At the end of a robot's forearm this housing, 500 a year, carries a tilting head between two separate, oil-filled gear drives, one on each flank, and passes up to 140 N m of twist to the forearm. From the tilt axis and the middle plane, the forearm's face lies 215 mm back, with four M8 threads at ±22 and ±49 mm and two 6 mm dowels 104 mm apart; two motors 55 mm across, with 30 mm spigots and two M4 screws each, 32 mm above and below the axis, stand 29 mm either side of the middle with their faces 156 mm back; and flat covers close the flanks at 66 mm. On each flank, bearings of 65, 24 and 22 mm, all 7 mm wide, sit 0, 51 and 104.1 mm back, their outer faces 45, 45 and 10 mm from the middle, beside wheels of 43.5, 43.8 and 34 mm radius, while the head, 64 mm wide and 46 mm in radius, swings a 66 mm nose ±120°. Beside each 65 mm bearing, toward the head, a shaft seal 58 mm outside and 4 mm wide keeps the oil in.

Weight at the end of a forearm loads every joint behind it, so this is an A356 sand casting. Two cores form the fork for the head and the recess for the motors. Both gear rooms open sideways, so all bearing seats of a flank are bored in one set-up and the shafts stay parallel.

The rooms are milled to 45.5 mm radius, about 2 mm clear of the wheels. The bevel rooms go in to 10 mm from the middle. Behind the two bearing seats there, 5 mm of wall still separates the drives.

The fork is 68 mm wide, 2 mm clear of the head on each side, and its round throat of 48 mm radius lets the head swing back. Seats are bored under size, 0.035 mm for the 65 mm bearings, because warm aluminium outgrows steel. The four joint screws pass through 83 mm of metal from pockets bored from the front, so they are reached past the fork.

The model, in CadQuery:

```python
"""Wrist body."""

import math
import cadquery as cq

FOREARM = 850
RANGE = {1: (-179.9, 179.9), 2: (-110, 100), 3: (-60, 60), 4: (-200, 200), 5: (-120, 120), 6: (-200, 200)}
STOCK = 3
DRAFT = 1.5
LEAD_IN = 0.5
SHIM = 0.5
SLOT_PLAY = 0.5  # each way along the slot that takes the second of two dowels
PITCH = {3: 0.5, 4: 0.7, 5: 0.8, 6: 1, 8: 1.25, 10: 1.5, 12: 1.75, 16: 2}
CLEAR = {3: 3.4, 4: 4.5, 5: 5.5, 6: 6.6, 8: 9, 10: 11, 12: 13.5, 16: 17.5}
BEARINGS = {  # bore, outside, width, grams, kind
    "61810": (50, 65, 7, 52, "C4 ball bearing"),
    "608": (8, 22, 7, 12, "C3 ball bearing"),
    "609": (9, 24, 7, 14, "C3 ball bearing"),
}
RING_FITS = {"608": ("N6", 0.018), "609": ("N6", 0.018), "61810": ("P6", 0.035)}
SEATS = {size: (d - RING_FITS[size][1], width) for size, (_, d, width, *_) in BEARINGS.items()}  # housing, width
SEALS = {"Tilt seal": (50, 58, 4)}  # DIN 3760
# module, pinion, wheel
WRIST_STAGES = (1.5, 15, 45), (1.25, 17, 68), (1, 17, 85)  # axes 5 and 6: 60 to 1, the first a bevel pair


def centres(stage):
    module, pinion, wheel = stage
    return module * (pinion + wheel) / 2


def polar(r, angle, about=(0, 0)):
    return about[0] + r * math.cos(math.radians(angle)), about[1] + r * math.sin(math.radians(angle))


def both(*spots):
    """The spots and their mirror images across the x axis."""
    return [(x, side * y) for x, y in spots for side in (1, -1)]


def lean(height, angle=DRAFT):
    return height * math.tan(math.radians(angle))


TUBE_FRONT = 635
WRIST_BACK, WRIST_HALF, WRIST_HEIGHT, WRIST_NOSE_R, SLOT_HALF, THROAT_X = TUBE_FRONT - FOREARM, 66, 66, 56, 34, -48
WRIST_FLOOR_Y = 45
BEVEL_FLOOR_Y = 10
WRIST_MOTOR_Y = 29
WRIST_MOTOR_X = -156
WRIST_SPIGOT = 30
MIDDLE_X = -centres(WRIST_STAGES[2])
CROSS_X = MIDDLE_X - centres(WRIST_STAGES[1])
SIDE_SCREWS = both(polar(50.5, 25), polar(50.5, 75), (-60, 52), (-130, 52), (-200, 54))
SIDE_PINS = [(-28, 50.5), (-170, -52)]
WRIST_SCREWS, WRIST_PIN, WRIST_SCREW_SEAT = both((-22, 49), (22, 49)), (0, 52), -132  # y, z
WRIST_FILLER, WRIST_FILLER_Z = (-148, 37), 61
WRIST_MOTOR_SCREWS = both((0, 32))
CENTRE = [(0, 0)]


def across(y):
    """A workplane square to y whose own axes are x and z; heights on it run toward -y."""
    return cq.Workplane("XZ", origin=(0, y, 0))


def station(x):
    """A workplane square to x whose own axes are y and z."""
    return cq.Workplane("YZ", origin=(x, 0, 0))


def hull(workplane, *discs):
    """The outline of a belt round discs (x, y, r), given counter-clockwise."""
    normals = []
    for (x0, y0, r0), (x1, y1, r1) in zip(discs, discs[1:] + discs[:1]):
        normals.append(math.degrees(math.atan2(y1 - y0, x1 - x0) - math.acos((r0 - r1) / math.hypot(x1 - x0, y1 - y0))))
    belt = workplane.moveTo(*polar(discs[0][2], normals[-1], discs[0]))
    for k, disc in enumerate(discs):
        start, end, following = normals[k - 1], normals[k], discs[(k + 1) % len(discs)]
        if disc[2]:
            belt = belt.threePointArc(polar(disc[2], start + (end - start) % 360 / 2, disc), polar(disc[2], end, disc))
        belt = belt.lineTo(*polar(following[2], end, following))
    return belt.close()


def bored(workplane, spots, d, depth):
    return workplane.pushPoints(spots).circle(d / 2).extrude(depth)


def turned(workplane, spots, *wall):
    """Turned cutters at the spots, their wall given as (diameter, depth) corners."""
    points = [(0, 0), *[(d / 2, depth) for d, depth in wall], (0, wall[-1][1])]
    tool = cq.Workplane("XZ").polyline(points).close().revolve(360, (0, 0, 0), (0, 1, 0)).val()
    return workplane.pushPoints(spots).eachpoint(lambda spot: tool.moved(spot), True)


def seat(workplane, spots, d, depth):
    """A finish-bored seat with a lead-in."""
    return turned(workplane, spots, (d + 2 * LEAD_IN, 0), (d, LEAD_IN), (d, depth))


def reamed(workplane, spots, d, depth):
    drill = round(d - 0.2, 1)
    return turned(workplane, spots, (d, 0), (d, depth), (drill, depth), (drill, depth + 1))


def tapped(workplane, spots, d, depth, pitch=None):
    pitch = pitch or PITCH[d]
    drill = round(d - pitch + 0.01, 1)
    return turned(workplane, spots, (d, 0), (d, depth), (drill, depth), (drill, depth + 2 * pitch))


def wrist_outline(y, grow=0, back=WRIST_BACK):
    return hull(across(y), (0, 0, WRIST_NOSE_R + grow), (back, WRIST_HEIGHT + grow, 0), (back, -WRIST_HEIGHT - grow, 0)).val()


def wrist_body_form():
    """The drafted casting, faced at its sides and back."""
    wide = WRIST_HALF + STOCK
    back = WRIST_BACK - STOCK
    layers = [wrist_outline(wide, 0, back), wrist_outline(0, lean(wide), back - lean(wide)), wrist_outline(-wide, 0, back)]
    casting = cq.Workplane(obj=cq.Solid.makeLoft(layers, True))
    return casting.intersect(cq.Workplane("XY").box(300, 2 * WRIST_HALF, 200).translate((WRIST_BACK + 150, 0, 0)))


def wrist_fork():
    """The fork, whose round throat lets the tilt housing swing."""
    throat = (
        cq.Workplane("XY")
        .box(150, 2 * SLOT_HALF, 180)
        .edges("|Z")
        .fillet(24)
        .translate((31, 0, 30))
        .rotate((0, 0, 0), (0, 1, 0), 90 - RANGE[5][1])
    )
    return (
        across(SLOT_HALF)
        .circle(-THROAT_X)
        .extrude(2 * SLOT_HALF)
        .union(throat)
        .union(throat.mirror("XY"))
        .union(cq.Workplane("XY").box(80, 2 * SLOT_HALF, 160).translate((40, 0, 0)))
    )


def drive_cuts():
    """The rooms, seats and holes of the drive on the +y side."""
    room = WRIST_HALF - WRIST_FLOOR_Y
    tilt_depth = BEARINGS["61810"][2] + SHIM
    gear_room = (
        across(WRIST_HALF)
        .center(MIDDLE_X / 2, 0)
        .slot2D(91 - MIDDLE_X, 91)
        .extrude(room)
        .union(hull(across(WRIST_HALF), (MIDDLE_X, 0, 45), (CROSS_X, 0, 39)).extrude(room))
    )

    # Each drive has its filler on one of the wrist's narrow faces.
    def filler(depth=0):
        return cq.Workplane(cq.Plane((*WRIST_FILLER, WRIST_FILLER_Z - depth), (1, 0, 0), (0, 0, -1)))

    return [
        gear_room,
        # bevel room
        bored(across(WRIST_FLOOR_Y), [(CROSS_X, 0)], 74, WRIST_FLOOR_Y - BEVEL_FLOOR_Y),
        # tilt bearing and seal
        seat(across(WRIST_FLOOR_Y), CENTRE, SEATS["61810"][0], tilt_depth),
        seat(across(WRIST_FLOOR_Y - tilt_depth), CENTRE, SEALS["Tilt seal"][1], 4.5),
        # middle and cross bearings, with their reliefs
        seat(across(WRIST_FLOOR_Y), [(MIDDLE_X, 0)], *SEATS["609"]),
        seat(across(BEVEL_FLOOR_Y), [(CROSS_X, 0)], *SEATS["608"]),
        bored(across(WRIST_FLOOR_Y - BEARINGS["609"][2]), [(MIDDLE_X, 0)], 16, 0.5),
        bored(across(BEVEL_FLOOR_Y - BEARINGS["608"][2]), [(CROSS_X, 0)], 16, 0.5),
        # filler seat, filler plug and oil way
        bored(filler(), CENTRE, 20, -4),
        tapped(filler(), CENTRE, 10, 10, 1),
        bored(filler(12), CENTRE, 6, 40),
        # cover screws and dowels
        tapped(across(WRIST_HALF), SIDE_SCREWS, 4, 10),
        reamed(across(WRIST_HALF), [(x, -z) for x, z in SIDE_PINS], 4, 6),
    ]


def back_cuts():
    """The motors' recess and the joint with the tube."""
    motors = [(side * WRIST_MOTOR_Y, 0) for side in (1, -1)]
    y, z = WRIST_PIN
    return [
        # motor recess, spigots and screws
        station(WRIST_BACK).rect(118, 76).extrude(WRIST_MOTOR_X - WRIST_BACK).edges("|X").fillet(11),
        seat(station(WRIST_MOTOR_X), motors, WRIST_SPIGOT, 20),
        tapped(station(WRIST_MOTOR_X), [(y, z) for y, _ in motors for _, z in WRIST_MOTOR_SCREWS], 4, 10),
        # tube screws and their heads
        bored(station(WRIST_BACK), WRIST_SCREWS, CLEAR[8], WRIST_SCREW_SEAT - WRIST_BACK + 1),
        bored(station(WRIST_SCREW_SEAT), WRIST_SCREWS, 14, -50 - WRIST_SCREW_SEAT),
        # a reamed hole places the piece, and a slot that points at the hole keeps it from turning
        reamed(station(WRIST_BACK), [WRIST_PIN], 6, 8),
        station(WRIST_BACK).center(y, -z).slot2D(6 + 2 * SLOT_PLAY, 6, 90).extrude(8),
    ]


def make_wrist_body():
    body = wrist_body_form().cut(wrist_fork())
    for tool in drive_cuts():
        body = body.cut(tool).cut(tool.rotate((0, 0, 0), (1, 0, 0), 180))
    for tool in back_cuts():
        body = body.cut(tool)
    return body


result = make_wrist_body()
```
